- Weather cover over the front half of a multirotor aircraft's roof frame and the roots of its two front arms. The frame carries the flight loads. 5,000 a year.
- Datum: centreline, rear edge, and the level seam with the lower shell.
- Rear edge: meets the tail shell, 590 mm wide and 119 mm high.
- Arm roots: joint faces 565 mm out and 1,295 mm ahead, centred 58 mm up, pointing 56.7° ahead of abeam. From 60 to 115 mm inboard of each face a collar 136 mm wide and 176 mm high takes the shell's end. It has an M5 thread on top, 100 mm inboard.
- Frame: cross beams 250 and 745 mm ahead, tops 103 mm up, with M5 threads 80 mm either side of the centreline. Joint plates reach 109 mm up, with an 18 mm hole round each thread of the front beam.
- Load: rotor wash, 640 Pa. It must come off for service.

The wash adds up to only some 700 N over the roof, so stiffness and price decide, not strength. I press the shell from sheet moulding compound, 2.3 mm thick. The charge is spread in the mould before it closes, so a part over a metre long needs no thick wall to fill.

Everything above the seam draws straight up: sides have 1° of draft, and the shoulders are broad curves that also stiffen the skin. The spine swells to about 1,050 mm and runs into a horn over each arm root. Each horn ends as a straight sleeve that drops over its collar.

The rear edge leans 1° forward for the draw, and the tail shell's leans 1° aft. They meet at the seam, but at the crown, 119 mm up, a slot of about 4 mm stays open, which would let rain in if left bare. So I cover the joint from seam to seam with a self-adhesive sealing tape, 40 mm wide, which leaves some 18 mm to stick on each shell at the crown. It goes on once both shells are screwed down, and is renewed each time the cover comes off.

Six M5 screws hold it. Two go into the collars. Four stand in hollow bosses, 13 mm across, whose feet rest on the cross beams, so tightening does not dent the skin. The heads are sunk in the bosses. The front pair needs 50 mm screws under the high crown, the rear pair 16 mm. The shell is painted.

CAD program (CadQuery, mm):

```python
"""Upper roof shell, in the aircraft's coordinates: x to its left, y aft, z up. The brief's datum, the rear edge on the seam, lies at (0, 1525, 1857)."""

import math
import cadquery as cq

ARM_JOINT, ARM_MOTOR = (565, 230, 1915), (1375, -1005, 1960)
BOND = 0.1  # gap to the tail shell and the arm roots; the tail joint widens above the seam and is taped over
CLEAR = {5: 5.5}  # ISO 273 medium
HORN_STEP = 2
HORN_SCREW_X = -100
JOINT_H = 180
JOINT_R = 30
COLLAR_L = 60
ROOT_SPIGOT_END = 115
BEAM_H = 90
BEAM_WALL = 5
ROOF_WALL, ROOF_DRAFT, ROOF_SEAM, ROOF_SPLIT = 2.3, 1, 1857, 1525
SPINE_ROWS = [(412, 385, 1880, 150), (480, 445, 1930, 200), (560, 486, 1974, 240), (660, 502, 2008, 260), (800, 510, 2022, 270), (1000, 520, 2010, 270),
              (1150, 526, 1994, 260), (1240, 505, 1985, 240), (1410, 305, 1977, 120), (ROOF_SPLIT - BOND / 2, 295, 1976, 110)]
HORN_ROWS = [(-620, 140, 1985, 95), (-480, 140, 2003, 90), (-350, 110, 2008, 66), (-230, 82, 2006, 40)]
HORN_HALF, HORN_HIGH = 72.5, JOINT_H / 2 + ROOF_WALL - HORN_STEP
ROOF_TIE_Y = (780, 1275)
ROOF_BOSS, ROOF_SCREW_X, ROOF_SCREW_L = (13, 9.5), 80, (50, 16)  # boss: diameter, counterbore; a screw's length at each tie beam
ROOF_BEAM_Z = ARM_JOINT[2]
QUARTER = cq.Edge.makeCircle(1, angle1=0, angle2=90)


def tan(angle):
    return math.tan(math.radians(angle))


def row_at(rows, x):
    """A table's row at x, on curves that pass through its rows and never overshoot them."""
    rates = [[(v - u) / (b[0] - a[0]) for u, v in zip(a, b)] for a, b in zip(rows, rows[1:])]
    slopes = [rates[0], *([2 * p * q / (p + q) if p * q > 0 else 0 for p, q in zip(a, b)] for a, b in zip(rates, rates[1:])), rates[-1]]
    k = max([0, *(i for i, row in enumerate(rows[:-1]) if row[0] <= x)])
    h = rows[k + 1][0] - rows[k][0]
    t = (x - rows[k][0]) / h
    return [(1 + 2 * t) * (1 - t) ** 2 * a + t * (1 - t) ** 2 * h * p + t * t * (3 - 2 * t) * b + t * t * (t - 1) * h * q for a, b, p, q in zip(rows[k], rows[k + 1], slopes[k], slopes[k + 1])]


def shoulder_arc(start, corner, end):
    """A quarter of an ellipse from start to end, tangent there to the lines through the corner."""
    u, v = corner - end, corner - start
    columns = (u, v, u.cross(v).normalized(), start + end - corner)
    return QUARTER.transformGeometry(cq.Matrix([list(row) for row in zip(*(c.toTuple() for c in columns))]))


def arch(plane, x, half, height, round_y, round_z, lean):
    """Half a section across x: it stands on z = 0 between -half and half, with drafted sides and elliptical shoulders."""
    def spot(y, z):
        return plane.toWorldCoords((x + lean * z, y, z))
    slope = tan(ROOF_DRAFT)
    right, left = ([spot(way * half, 0), spot(way * (half - slope * (height - round_z)), height - round_z),
                    spot(way * (half - slope * height), height), spot(way * (half - slope * height - round_y), height)] for way in (1, -1))
    return cq.Wire.assembleEdges([
        cq.Edge.makeLine(right[0], right[1]),
        shoulder_arc(*right[1:]),
        cq.Edge.makeLine(right[3], left[3]),
        shoulder_arc(*left[:0:-1]),
        cq.Edge.makeLine(left[1], left[0]),
        cq.Edge.makeLine(left[0], right[0]),
    ])


def half_body(rows, plane, wall, count, seat=False):
    """A loft through rows (x, half, height, round_y, round_z, lean); with a wall it is the room inside. It starts shut and ends open or in a straight seat."""
    def section(x):
        _, half, height, round_y, round_z, lean = row_at(rows, x)
        side, top = (wall * math.hypot(1, b - a) for a, b in zip(row_at(rows, x - 0.5)[1:3], row_at(rows, x + 0.5)[1:3]))
        return arch(plane, x, half - side, height - top, round_y - side, min(round_z - wall, height - top - 0.5), lean)
    first, outer = rows[0][0] + wall, rows[-1][0] + wall / 4
    last = rows[-2][0] if seat else outer
    body = cq.Workplane(obj=cq.Solid.makeLoft([section(first + (last - first) * k / (count - 1)) for k in range(count)]))
    if seat:
        body = body.union(cq.Workplane(obj=cq.Solid.makeLoft([section(last), section(outer)], True)), clean=False)
    return body


def arm_plane(side):
    """Origin below the joint face on the seam, x level toward the motor, z up."""
    (x0, y0, _), (x1, y1, _) = ARM_JOINT, ARM_MOTOR
    return cq.Plane(origin=(side * x0, y0, ROOF_SEAM), xDir=(side * (x1 - x0), y1 - y0, 0), normal=(0, 0, 1))


def roof_body(wall=0):
    """The front roof above its seam."""
    seam = cq.Plane(origin=(0, 0, ROOF_SEAM), xDir=(0, 1, 0), normal=(0, 0, 1))
    spine, last = [], len(SPINE_ROWS) - 1
    for k, (y, half, top, shoulder) in enumerate(SPINE_ROWS):
        height = top - ROOF_SEAM
        spine.append((y, half, height, shoulder, height - 6, tan(ROOF_DRAFT) * ((k == 0) - (k == last))))
    horn = []
    for x, half, top, shoulder in (*HORN_ROWS, *[(x, HORN_HALF, ARM_JOINT[2] + HORN_HIGH, JOINT_R) for x in (-ROOT_SPIGOT_END - 20, -COLLAR_L - BOND)]):
        horn.append((x, half, top - ROOF_SEAM, shoulder, shoulder, -tan(ROOF_DRAFT)))
    body = half_body(spine, seam, wall, 37)
    for side in (1, -1):
        body = body.union(half_body(horn, arm_plane(side), wall, 15, seat=True))
    return body


def tapered(d, low, high, at, draft=0.6):
    height = abs(high - low)
    return cq.Workplane(obj=cq.Solid.makeCone(d / 2, d / 2 + height * tan(draft), height, cq.Vector(*at, low), cq.Vector(0, 0, high - low)))


shell = roof_body()
room, foot = roof_body(ROOF_WALL), ROOF_BEAM_Z + BEAM_H / 2

# screws into the arm roots
for side in (1, -1):
    shell = shell.cut(
        cq.Workplane(arm_plane(side))
        .workplane(offset=ARM_JOINT[2] - ROOF_SEAM + HORN_HIGH + 1)
        .moveTo(HORN_SCREW_X, 0)
        .circle(CLEAR[5] / 2)
        .extrude(-(ROOF_WALL + 2))
    )

# bosses for the screws that hold the shell on the tie beams
for y, length in zip(ROOF_TIE_Y, ROOF_SCREW_L):
    z = foot - BEAM_WALL + length
    for x in (-ROOF_SCREW_X, ROOF_SCREW_X):
        room = room.cut(tapered(ROOF_BOSS[0], foot, foot + 80, (x, y)).cut(tapered(CLEAR[5], z, foot, (x, y))))
        shell = shell.cut(tapered(ROOF_BOSS[1], z, z + 30, (x, y)))

result = shell.cut(room)
```
